A toy robot needs its left arm, with an elbow and an open claw for a hand. A child fits it by hand and swings it 105 degrees forward and 113 back from straight out sideways. It must stay where it's left, with roughly 8 mN m of friction.

It turns on a fixed vertical post, 6.4 mm across, between two 9.8 mm flanges that can't come off. Take the middle between the flanges as zero height: their faces are at ±3.36 mm at the rim and about ±3.3 at the post. The right arm's collar, 9.4 mm across, fills the lower half and turns on its own. Ours gets the upper half.

Nothing may reach further than 50 mm from the post's axis. Expect salty fingers and no sharp edges. We make 100,000 robots a year.

The flanges rule out a closed ring, so the arm ends in an open C that clips on sideways. Its bore is 6.2 mm on the 6.4 mm post, and that spring gives the friction. The mouth is 5.7 mm, so it must open by 0.7 mm to pass. It sits 145 degrees round from the upper arm. The collar is 3.18 mm high, which leaves a little play in its half.

The limb is thicker than the collar, so its root would foul the right arm's collar. I relieve it to a 5 mm radius there, 0.3 mm clear, and flare it into its own collar.

The upper arm slopes down 17 degrees to the elbow, and the forearm runs level, turned 54 degrees forward. The claw reaches 41 mm.

It is one injection moulding in ABS. Grooves above and below leave a 2 mm web in the 4.7 mm limbs, and the elbow is hollow, so thick sections don't sink.

The part in build123d (millimetres):

```python
"""Left arm."""

from functools import cache
from math import cos, hypot, radians, sin, sqrt, tan
from build123d import *

DRAFT = 1  # degrees, in the grooves and on the elbow; the collar has none
SPRING = 0.2  # by how much the open collars are drawn tight
SEAM = 0.3  # radius of broken edges
COLLAR_PITCH = 3.3
POST_D = 6.4
COLLAR_D, COLLAR_GAP, ROOT_R, ROOT_CORNER = 9.4, 0.06, 5, 0.55
ROOT_BLEND = (3, 6.6, 3.8)  # along the limb from the column's axis: start and end, and the radius at the start
COLLAR_MOUTH, MOUTH_FLARE = 5.7, 20  # the collars are open and clip on sideways
MOUTH_ANGLE = 145  # from the upper arm round the back to the mouth
LIMB_D, ELBOW_X, ELBOW_DROP, ELBOW_BEND = 4.7, 19.4, 4.7, 54
ELBOW_D, ELBOW_H, ELBOW_BORE = 5.8, 6.6, 3.3
ARM_SLOPE = 17
GROOVE_W, UPPER_GROOVE, FORE_GROOVE = 1.4, (7, 16.2), (3.6, 15)
LIMB_WEB = 2  # between the upper and the lower groove
WRIST_X, WRIST_D, WRIST_T = 16.2, 5.8, 1.1
CLAW_X, CLAW_W, CLAW_BORE, CLAW_T, CLAW_MOUTH, CLAW_CORNER = 21.2, 9.3, 6.2, 2.3, 2.8, 1.5


def block(x, y, z0, z1, size, taper=0, corner=0):
    """An upright block from z0 to z1, centred on x, y, that narrows toward z1 by the taper."""
    with BuildPart() as part:
        with BuildSketch(Plane((x, y, z0), x_dir=(1, 0, 0), z_dir=(0, 0, 1 if z1 > z0 else -1))):
            RectangleRounded(*size, corner) if corner else Rectangle(*size)
        extrude(amount=abs(z1 - z0), taper=taper)
    return part.part


def bar(plane, points, start, end):
    """A polygon on the plane, drawn out along its normal from start to end."""
    with BuildPart() as part:
        with BuildSketch(plane.offset(start)):
            with BuildLine():
                Polyline(*points, close=True)
            make_face()
        extrude(amount=end - start, dir=plane.z_dir)
    return part.part


def collar(level):
    """The open spring collar; level 1 is the upper one, -1 the lower."""
    bore, mouth = (POST_D - SPRING) / 2, COLLAR_MOUTH / 2
    lip = -sqrt(bore**2 - mouth**2)
    with BuildPart() as part:
        with BuildSketch(Plane.XZ) as section:
            with Locations((bore, level * COLLAR_PITCH / 2)):
                Rectangle(COLLAR_D / 2 - bore, COLLAR_PITCH - 2 * COLLAR_GAP, align=(Align.MIN, Align.CENTER))
            fillet(section.vertices(), SEAM - 0.1)
        revolve(axis=Axis.Z)
        flare = mouth + COLLAR_D / 2 * tan(radians(MOUTH_FLARE))
        opening = [(0, mouth), (lip - 0.1, mouth), (lip - COLLAR_D / 2, flare), (lip - COLLAR_D / 2, -flare), (lip - 0.1, -mouth), (0, -mouth)]
        add(Rot(0, 0, MOUTH_ANGLE - 180) * bar(Plane.XY, opening, -COLLAR_D, COLLAR_D), mode=Mode.SUBTRACT)
    return part.part


def grooves(span, rise):
    """The coring above and below the web of a limb that lies along x and climbs by rise."""
    with BuildPart() as part:
        for s in (-1, 1):
            with BuildPart():
                with BuildSketch(Plane((sum(span) / 2, 0, s * 2 * LIMB_D), x_dir=(1, 0, 0), z_dir=(0, 0, -s))):
                    SlotOverall(span[1] - span[0] + SEAM, GROOVE_W + SEAM)
                extrude(amount=4 * LIMB_D, taper=DRAFT)
                floor = Plane((sum(span) / 2, 0, s * LIMB_WEB / 2), z_dir=(-s * sin(radians(rise)), 0, s * cos(radians(rise))))
                split(bisect_by=floor, keep=Keep.TOP)
    return part.part


def forearm():
    """Forearm, wrist flange and claw, along x from the elbow's centre."""
    with BuildPart() as part:
        with BuildSketch(Plane.XY) as plan:
            with Locations((CLAW_X, 0)):
                RegularPolygon(CLAW_W / 2, 8, major_radius=False, rotation=22.5)
            fillet(plan.vertices(), CLAW_CORNER)
            with Locations((WRIST_X, 0)):
                Rectangle(CLAW_X - WRIST_X, LIMB_D, align=(Align.MIN, Align.CENTER))
            with Locations((CLAW_X, 0)):
                Circle(CLAW_BORE / 2, mode=Mode.SUBTRACT)
                Rectangle(CLAW_W, CLAW_MOUTH, align=(Align.MIN, Align.CENTER), mode=Mode.SUBTRACT)
        extrude(amount=CLAW_T / 2, both=True)
        fillet([e for e in part.edges() if e.center().X > WRIST_X + 0.1], SEAM - 0.1)
        with BuildPart() as wrist:
            with Locations((WRIST_X, 0, 0)):
                Cylinder(WRIST_D / 2, WRIST_T, rotation=(0, 90, 0))
            fillet(wrist.edges().filter_by(GeomType.CIRCLE), SEAM + 0.1)
        with BuildSketch(Plane.YZ):
            Circle(LIMB_D / 2)
        extrude(amount=WRIST_X)
        add(grooves(FORE_GROOVE, 0), mode=Mode.SUBTRACT)
    return part.part


def upper_arm_z(x):
    """Height of the upper arm's centre line over the seam between the collars."""
    return (ELBOW_X - x) * tan(radians(ARM_SLOPE)) - ELBOW_DROP


def root_blend(level):
    """The flare that spreads the limb over the whole height of its own collar."""
    start, end, r = ROOT_BLEND
    with BuildPart() as part:
        with BuildSketch(Plane.XZ):
            with BuildLine():
                Polyline((end, LIMB_D / 2 - 0.05), (end, 0), (start, 0), (start, r))
                SagittaArc((start, r), (end, LIMB_D / 2 - 0.05), -(r - LIMB_D / 2) / 4.5)
            make_face()
        revolve(axis=Axis.X)
    slab = block(0, 0, level * 2 * COLLAR_GAP, level * (COLLAR_PITCH - SEAM), (ELBOW_X, ELBOW_X))
    return (Pos(0, 0, upper_arm_z(0)) * Rot(0, ARM_SLOPE, 0) * Rot(90, 0, 0) * part.part) & slab


def arm(level):
    """A left arm about the column's axis, with its collar at the given level."""
    elbow = Location((ELBOW_X, 0, -ELBOW_DROP), (0, 0, -ELBOW_BEND))
    with BuildPart() as part:
        with BuildSketch(Plane(elbow.position, x_dir=(0, 1, 0), z_dir=(-cos(radians(ARM_SLOPE)), 0, sin(radians(ARM_SLOPE))))):
            Circle(LIMB_D / 2)
        extrude(amount=ELBOW_X - POST_D / 2 + 1)
        add(root_blend(level))
        add(Pos(0, 0, upper_arm_z(sum(UPPER_GROOVE) / 2)) * grooves(UPPER_GROOVE, -ARM_SLOPE), mode=Mode.SUBTRACT)
        # The root is relieved where the other collar passes
        Cylinder(COLLAR_D / 2 - SEAM, 4 * COLLAR_PITCH, mode=Mode.SUBTRACT)
        with BuildPart(mode=Mode.SUBTRACT) as relief:
            with BuildSketch(Plane.XY.offset(level * COLLAR_GAP)):
                Circle(ROOT_R)
            extrude(amount=-level * 2 * COLLAR_PITCH)
            fillet(relief.edges().filter_by(GeomType.CIRCLE), ROOT_CORNER)
        add(collar(level))
        add(elbow * forearm())
        with BuildPart() as boss:
            with BuildSketch(Plane(elbow)):
                Circle(ELBOW_D / 2)
            extrude(amount=ELBOW_H / 2, both=True, taper=DRAFT)
            fillet([e for e in boss.edges().filter_by(GeomType.CIRCLE) if abs(e.center().Z + ELBOW_DROP) > 1], SEAM)
        crossings = [e for e in part.edges() if e.geom_type not in (GeomType.LINE, GeomType.CIRCLE)]
        fillet([e for e in crossings if abs(hypot((e @ 0.5).X - ELBOW_X, (e @ 0.5).Y) - ELBOW_D / 2) < 0.1], SEAM)
        for s in (-1, 1):
            with BuildSketch(Plane(elbow).offset(s * ELBOW_H / 2)):
                Circle(ELBOW_BORE / 2)
            extrude(amount=-s * ELBOW_H / 2, taper=DRAFT, mode=Mode.SUBTRACT)
    return part.part


@cache
def make_left_arm():
    return arm(1)


result = make_left_arm()
```
